Where a servo's lead leaves its metal case, it gets tugged, bent and splashed. This part protects and seals it there. The datum is the outer face of the case's end wall, on the lead's centre line, in mm.

- Lead: flat ribbon of three wires, each 1.4 across, at 1.4 pitch.
- Wall: 1.2 thick, with a 5.6 wide, 2.8 high opening. The opening is split between two case halves, which close on the part.
- Inside: a floor 1.7 below the centre line; 4 free above that line; a bay 9.2 wide and 5 deep behind the wall.
- Outside: 10 free out from the wall, in which the ribbon must also bend away.
- A pull on the lead must not draw the part out.
- Rain, dust, frost to 70 °C at the case.
- 5,000 a year.

Sealing and strain relief both want a soft part, so it is moulded in TPE. The mould parts along the ribbon's plane, and a slide cores the passage for the wires.

The neck is 5.8 x 3 mm in an opening of 5.6 x 2.8 mm. The passage is 1.25 mm round each 1.4 mm wire. Between them, the closing case squeezes the neck's wall by about a fifth onto the ribbon.

Behind the wall a keeper, 7.6 mm wide and 1.5 mm thick, stands on the floor. It laps the opening by 1 mm above and at each side, so a tug presses it against the wall. Outside, a flange of 7.6 x 4.6 mm covers the opening's edge.

The nose tapers from 6 x 3.1 to 5.5 x 2.7 mm and ends 4.7 mm from the wall. It grows softer toward its tip, which spreads the ribbon's bend instead of letting it kink at the metal.

CAD program (FreeCAD, mm):

```python
"""Grommet. z runs along the lead from the case's end wall; x is across the ribbon."""

import FreeCAD as App
import Part
from FreeCAD import Vector

WALL = 1.2
FLOOR = 0.9
LEAD_Z, LEAD_WIRE = 2.6, 1.4
FLANGE, FLANGE_THICK = (7.6, 4.6), 1.1
NOSE_ROOT, NOSE_TIP, NOSE_LENGTH, NOSE_BLEND, NOSE_EDGE = (6, 3.1), (5.5, 2.7), 4.7, 0.3, 0.2
NECK = (5.8, 3)
PASSAGE, PASSAGE_WEB = 1.25, 0.6  # round each wire and between them
KEEPER = (7.6, 4.1)
KEEPER_THICK = 1.5


def rounded_rectangle(size, radius, z, y=0):
    """A wire round (0, y) at height z."""
    a, b = size[0] / 2, size[1] / 2
    i, j = a - radius, b - radius
    up = Vector(0, 0, 1)
    return Part.Wire([
        Part.makeLine(Vector(-i, y - b, z), Vector(i, y - b, z)),
        Part.makeCircle(radius, Vector(i, y - j, z), up, 270, 360),
        Part.makeLine(Vector(a, y - j, z), Vector(a, y + j, z)),
        Part.makeCircle(radius, Vector(i, y + j, z), up, 0, 90),
        Part.makeLine(Vector(i, y + b, z), Vector(-i, y + b, z)),
        Part.makeCircle(radius, Vector(-i, y + j, z), up, 90, 180),
        Part.makeLine(Vector(-a, y + j, z), Vector(-a, y - j, z)),
        Part.makeCircle(radius, Vector(-i, y - j, z), up, 180, 270),
    ])


def rim(shape, z):
    """The edges of a shape that lie at height z."""
    return [e for e in shape.Edges if all(abs(v.Z - z) < 1e-3 for v in e.Vertexes)]


def passage():
    height = 2 * NOSE_LENGTH
    web = Part.makeBox(2 * LEAD_WIRE, PASSAGE_WEB, height, Vector(-LEAD_WIRE, -PASSAGE_WEB / 2, -NOSE_LENGTH))
    wires = [Part.makeCylinder(PASSAGE / 2, height, Vector(x, 0, -NOSE_LENGTH)) for x in (-LEAD_WIRE, 0, LEAD_WIRE)]
    return web.multiFuse(wires).removeSplitter()


grommet = Part.Face(rounded_rectangle(FLANGE, 0.6, 0)).extrude(Vector(0, 0, FLANGE_THICK))
grommet = grommet.makeFillet(0.4, rim(grommet, FLANGE_THICK))

nose = Part.makeLoft([
    rounded_rectangle(NOSE_ROOT, 0.9, FLANGE_THICK),
    rounded_rectangle(NOSE_TIP, 0.9, NOSE_LENGTH),
], True)
grommet = grommet.fuse(nose).removeSplitter()
grommet = grommet.makeFillet(NOSE_EDGE, rim(grommet, NOSE_LENGTH))
root = [
    e for e in rim(grommet, FLANGE_THICK)
    if abs(e.CenterOfMass.x) < NOSE_ROOT[0] / 2 + 0.01 and abs(e.CenterOfMass.y) < NOSE_ROOT[1] / 2 + 0.01
]
grommet = grommet.makeFillet(NOSE_BLEND, root)

# The neck seals the notch, and the keeper catches behind the wall
neck = Part.makeBox(*NECK, WALL, Vector(-NECK[0] / 2, -NECK[1] / 2, -WALL))
keeper = Part.Face(rounded_rectangle(KEEPER, 0.5, -WALL, FLOOR - LEAD_Z + KEEPER[1] / 2))
keeper = keeper.extrude(Vector(0, 0, -KEEPER_THICK))
grommet = grommet.multiFuse([neck, keeper]).removeSplitter()
grommet = grommet.cut(passage()).removeSplitter()

result = grommet
Part.show(result)
```
